The propeller blades of a spraying drone are solid, because a hollow or thin one would twist and flutter. A blade this thick goes porous if it is formed at once, so this core is made first and the outer nylon is moulded round it.

- Rotor: turns clockwise from above; blade pivot 58 mm from the shaft.
- Root: 48 mm wide, 16 mm high, with an 18 mm eye for the pivot sleeve.
- Blade thickness at radius: 14 mm at 125, 12 at 260, 9.5 at 430, 6.5 at 610, 5 at 690, then thinning to the tip at 799.
- The core must bond to the outer nylon and stay centred while that flows round it at pressure.
- The whole blade pulls an estimated 10.3 kN at 2,450 rpm.
- 4,000 a year.

Splitting the thickness in three gives each layer an ordinary moulded wall. The core follows the blade's own twist and camber at one third of its thickness: 5.3 mm at the root and 4 mm where the blade is 12 mm thick. It is moulded in the same glass-filled nylon as the outside, so the two can fuse, and they swell and shrink alike in use. They fuse only if the core's skin melts again. Where melt at 280 °C meets it, the skin comes to about the mean of the two temperatures, and this nylon melts at 220 °C. So the core must go into the second mould dry and at 160 °C or more; a cold one would be gripped but not bonded.

It stops at a radius of 690 mm, where the blade is only 5 mm thick and can be moulded in one layer. It also stays short of both edges, which are thin already.

Round the eye a 24 mm boss runs the full 16 mm height. It locates the core in the second mould and leaves a 3 mm wall round the pivot. Along the blade, 28 small pips reach the outer surface, two above and two below at each of seven stations. They hold the core in the middle against the flow.

The model, in build123d:

```python
"""Blade spar cw."""

import math
from collections import namedtuple
from functools import cache
from build123d import *

DRAFT = 1.5
BLADE_PIVOT = 58
BLADE_BUSH = 18
ROOT_H = 16
ROOT_D = 48
BLADE_ROWS = [(77.5, 21, -21, 0, 0, 15.4), (97, 20, -23, 0, 6, 14.8), (125, 23, -29, -1, 16, 14), (165, 35, -47, -3, 20, 13), (205, 44, -58, -2, 19, 12.5),
              (260, 46, -58, 2, 17, 12), (340, 44, -53, 8, 14, 11), (430, 39, -48, 15, 12, 9.5), (520, 32, -43, 22, 10.5, 8),
              (610, 24, -39, 28, 9, 6.5), (690, 14, -36, 33, 8, 5), (750, 0, -37, 35, 7, 3.8), (785, -16, -39, 33, 6, 2.6), (799, -31, -42, 30, 6, 1.8)]
SPAR_END, SPAR_COVER, SPAR_BOSS, SPAR_PIP = 690, 2, 24, 2           # the blade's first shot: where it ends, the least nylon before its edge, its eye, and the pips that hold it in the mould
ADD = Mode.ADD
CUT = Mode.SUBTRACT
ASIDE = Mode.PRIVATE
UP = (0, 0, 1)
SIDES = (1, -1)
Form = namedtuple("Form", "skin room")      # a moulded or cast piece: its outer body, and the hollows opened from behind


def tan(degrees):
    return math.tan(math.radians(degrees))


def spot(u, v, w, axis):
    """A point of a profile that lies across the axis at w: (x, y) across z, (x, z) across y, (y, z) across x."""
    return Vector({"z": (u, v, w), "y": (u, w, v), "x": (w, u, v)}[axis])


def rectangle(u0, u1, v0, v1, r=0):
    return [(u0, v0, r), (u1, v0, r), (u1, v1, r), (u0, v1, r)]


def legs(points):
    """Each corner of a closed profile: its place, its radius, and the directions to its neighbours."""
    flat = [Vector(p[0], p[1]) for p in points]
    return [(b, p[2] if len(p) > 2 else 0, (a - b).normalized(), (c - b).normalized()) for p, a, b, c in zip(points, flat[-1:] + flat, flat, flat[1:] + flat)]


def corner_runs(points, w, axis):
    """Each corner as one point, or as the start, middle and end of its arc."""
    runs = []
    for b, r, back, on in legs(points):
        half = math.radians(back.get_angle(on)) / 2
        arc = [b + back * (r / math.tan(half)), b + (back + on).normalized() * (r / math.sin(half) - r), b + on * (r / math.tan(half))] if r else [b]
        runs.append([spot(p.X, p.Y, w, axis) for p in arc])
    return runs


def outline(points, w=0, axis="z"):
    """The sketch of a closed profile of corners (u, v) or (u, v, radius)."""
    runs, edges = corner_runs(points, w, axis), []
    for run, following in zip(runs, runs[1:] + runs):
        edges += [Edge.make_three_point_arc(*run)] if len(run) == 3 else []
        edges += [Edge.make_line(run[-1], following[0])] if (run[-1] - following[0]).length > 1e-6 else []
    return Face(Wire(edges))


def inset(points, by):
    """The profile moved inward."""
    turn = math.copysign(1, sum(a[0] * b[1] - a[1] * b[0] for a, b in zip(points, points[1:] + points)))
    moved = []
    for b, r, back, on in legs(points):
        convex = math.copysign(1, on.cross(back).Z * turn)
        p = b + (back + on).normalized() * (convex * by / math.sin(math.radians(back.get_angle(on)) / 2))
        moved.append((p.X, p.Y, max(r - convex * by, 0.25) if r else 0))
    return moved


def tapered(points, levels, axis="z"):
    """A solid through levels (w, inset) of one profile: its sides are planes, and its rounded corners cones."""
    most = max(by for _, by in levels)
    points = [(p[0], p[1], max(p[2], most + 0.3) if len(p) > 2 and p[2] else 0) for p in points]
    rings = [corner_runs(inset(points, by), w, axis) for w, by in levels]
    faces = [outline(inset(points, by), w, axis) for w, by in (levels[0], levels[-1])]
    for near, far in zip(rings, rings[1:]):
        for a, b, c, d in zip(near, far, near[1:] + near, far[1:] + far):
            faces.append(Face(Wire.make_polygon([a[-1], c[0], d[0], b[-1]])))
            if len(a) == 3:
                centre = Edge.make_three_point_arc(*a).arc_center
                faces.append(Face.revolve(Edge.make_line(a[0], b[0]), (a[0] - centre).get_angle(a[2] - centre), Axis(centre, (a[0] - centre).cross(a[1] - centre))))
    return Solid(Shell(faces))


def placed(shape, mode):
    """Adds a finished shape to the piece that is being built, or cuts it away."""
    if mode != ASIDE:
        add(shape, mode=mode)
    return shape


def prism(points, w0, w1, axis="z", draft=0, mode=ADD):
    """Extrudes a profile from w0 to w1; with draft it narrows toward w1."""
    face, way = outline(points, w0, axis), spot(0, 0, w1 - w0, axis)
    if not draft:
        return extrude(face, way.length, dir=way, mode=mode)
    return placed(tapered(points, [(w0, 0), (w1, way.length * tan(draft))], axis), mode)


def prisms(points, w0, w, w1, axis="z", draft=DRAFT, mode=ADD):
    """Extrudes a profile both ways from the parting at w, with draft."""
    return placed(tapered(points, [(k, abs(k - w) * tan(draft)) for k in (w0, w, w1)], axis), mode)


def spun(points, at=(0, 0, 0), along=UP, mode=ADD):
    """Revolves a profile (radius, height) about an axis."""
    return revolve(Plane(at, z_dir=along) * outline(points, axis="y"), Axis(at, along), mode=mode)


def rod(d, at, along, length, draft=0, mode=ADD):
    """A round boss or hole; with draft it narrows along its way."""
    return spun([(0, 0), (d / 2, 0), (d / 2 - length * tan(draft), length), (0, length)], at, along, mode)


def drill(bores):
    """Cuts drilled, tapped, reamed and countersunk holes."""
    tools = []
    for b in bores:
        r = b.d / 2
        wall = [(b.tap[0] / 2, 0), (b.tap[0] / 2, b.tap[1]), (r, b.tap[1])] if b.tap else [(b.sink / 2, 0), (r, b.sink / 2 - r)] if b.sink else [(r, 0)]
        tools.append(spun([(0, 0), *wall, (r, b.depth), (0, b.depth + r * tan(31))], b.at, b.along, ASIDE))
    add(tools, mode=CUT)


def handed(shape, hand, plane=Plane.XZ):
    return shape if hand > 0 else shape.mirror(plane)


CHORD_POINTS, CHORD_STEPS = (0, 0.03, 0.12, 0.3, 0.5, 0.75, 1), [0, 0.1, 0.25, 0.45, 0.62, 0.82, 1]
ROOT_PLAN = [(-ROOT_D / 2, -ROOT_D / 2, ROOT_D / 2 - 2.5), (22, -ROOT_D / 2, 6), (22, ROOT_D / 2, 6), (-ROOT_D / 2, ROOT_D / 2, ROOT_D / 2 - 2.5)]
SPAR_ROWS = [row for row in BLADE_ROWS if row[0] <= SPAR_END]


def aerofoil(row, lift, shares=CHORD_POINTS):
    """Points from the leading to the trailing edge: the upper (1) or lower (-1) side, or the camber line (0). Both edges keep a land."""
    r, lead, trail, height, pitch, thick = row
    chord, points = lead - trail, []
    for t in shares:
        half = 0.5 + (thick / 2 - 0.5) * math.sqrt(t) * (1 - t) ** 1.5 / 0.325           # thickest at a quarter of the chord
        camber = 0.14 * chord * t * (1 - t) * min(pitch / 10, 1)
        points.append(Vector(r - BLADE_PIVOT, lead - t * chord, height + (0.5 - t) * chord * tan(pitch) + camber + lift * half))
    return points


def blade_section(row, lift, shares=CHORD_POINTS):
    top, low = aerofoil(row, lift, shares), aerofoil(row, -lift, shares)
    sides = [Edge.make_spline(points, parameters=CHORD_STEPS) for points in (top, low)]
    return Face(Wire([sides[0], Edge.make_line(top[-1], low[-1]), sides[1], Edge.make_line(low[0], top[0])]))


def blade_eye():
    for s in SIDES:
        rod(BLADE_BUSH, (0, 0, 0), (0, 0, s), ROOT_H / 2, -0.5, CUT)


@cache
def blade_form(hand):
    """Its origin is the pivot; hand 1 leads with +y and turns anticlockwise. A solid aerofoil, 12 % thick at its widest and 10 % at a radius of 690, stiff enough in torsion to be free of flutter up to 3100 rpm;
    at 2450 rpm it pulls 10.3 kN, which is 25 MPa in the neck and 22 MPa beside the eye."""
    with BuildPart() as skin:
        loft([blade_section(row, 1) for row in BLADE_ROWS])
        prisms(ROOT_PLAN, -ROOT_H / 2, 0, ROOT_H / 2)
        blade_eye()
    return Form(handed(skin.part, hand), [])


@cache
def spar_body():
    """So thick a blade would be porous in one shot. Its middle third is moulded first, and the rest round it"""
    def shares(row):
        front, back = (SPAR_COVER + 0.5) / (row[1] - row[2]), 0.92 - 2.2 / row[5]           # it ends where the blade has thinned to an ordinary wall
        return [front + t * (back - front) for t in CHORD_POINTS]
    with BuildPart() as p:
        loft([blade_section(row, 1 / 3, shares(row)) for row in SPAR_ROWS])
        prisms(inset(ROOT_PLAN, SPAR_COVER), -ROOT_H / 6, 0, ROOT_H / 6)
        for s in SIDES:
            rod(SPAR_BOSS, (0, 0, 0), (0, 0, s), ROOT_H / 2 + 1, 1)
        for row in SPAR_ROWS[3:-1]:
            for s, places in ((1, (0.16, 0.46)), (-1, (0.09, 0.53))):
                for at in aerofoil(row, 0, places):
                    prism(rectangle(at.X - SPAR_PIP, at.X + SPAR_PIP, at.Y - SPAR_PIP / 2, at.Y + SPAR_PIP / 2), at.Z, at.Z + s * (row[5] / 2 + 1.5), draft=2)
    return p.part


@cache
def spar_form(hand):
    return Form(handed(blade_form(1).skin & spar_body(), hand), [])


form = spar_form(-1)
bores = ()
cuts = ()

with BuildPart() as p:
    add(form.skin)
    for hollows in filter(None, (form.room, cuts)):
        add(hollows, mode=CUT)
    if bores:
        drill(bores)

result = p.part
```
